- Holds a small servo motor that hangs, shaft up, through an opening in the floor of a robot's forearm.
- Datum: shaft axis and the floor's surface; x points to the driven axis, 97.2 mm away.
- Motor: 40 mm square, 0.42 kg, pilot 30 mm. Its flange lies level with the floor, and four M4 screws come from below on a 46 mm circle.
- The opening is 46 mm wide across x. Beside it are four M4 threads, 24 mm apart in x and 60 mm across.
- The motor's pulley starts 6 mm above the floor.
- Behind the motor the room ends in a round wall of radius 50.6 mm, centred at x = 13.2.
- Belt tension is set by moving the motor in x, 2 mm either way. Belt pull: 50 N.
- 40 a year; cleanroom air.

The pulley leaves 6 mm above the floor, so the plate is 5 mm thick and clears it by 1 mm. Milled from 6061, it bridges the 46 mm opening with a width of 72 mm, which gives 13 mm of seat on each side.

The motor is drawn up against the underside. Its pilot sits in a 30 mm bore, and its screws enter four M4 threads cut right through the plate, so no nuts are needed near the pulley.

Four slots with 4 mm of travel take the floor's screws and let plate and motor slide together to tension the belt.

The plate is 46 mm long, and its corners have a 6 mm radius. Pushed 2 mm back, a square corner would lie 52 mm from the round wall's centre and strike it. The rounded one stays at 50.0 mm, just inside the 50.6.

The part in CadQuery (millimetres):

```python
"""Wrist motor plate, drawn upside down: z points down from the floor's surface, and the motor sits against the face at z = 0."""

import cadquery as cq

LEAD_IN = 0.5
CLEAR = 4.5
PILOT, CIRCLE, SCREW = 30, 46, 4
SLOT_PLAY = 4
WRIST_PLATE, WRIST_PLATE_HOLES = (46, 72, 5), (24, 60)

length, width, thickness = WRIST_PLATE

plate = (
    cq.Workplane("XY")
    .rect(length, width)
    .extrude(-thickness)
    .edges("|Z")
    .fillet(6)
)

# A bore that centres something, with a lead-in at its mouth.
plate = (
    plate.faces(">Z")
    .workplane(origin=(0, 0, 0))
    .hole(PILOT)
    .faces(">Z")
    .edges("%CIRCLE")
    .edges(cq.selectors.RadiusNthSelector(-1))
    .chamfer(LEAD_IN)
)

result = (
    plate.faces(">Z")
    .workplane(origin=(0, 0, 0))
    .polarArray(CIRCLE / 2, 45, 360, 4)
    .hole(SCREW)
    .faces(">Z")
    .workplane(origin=(0, 0, 0))
    .rarray(*WRIST_PLATE_HOLES, 2, 2)
    .slot2D(SLOT_PLAY + CLEAR, CLEAR)
    .cutThruAll()
)
```
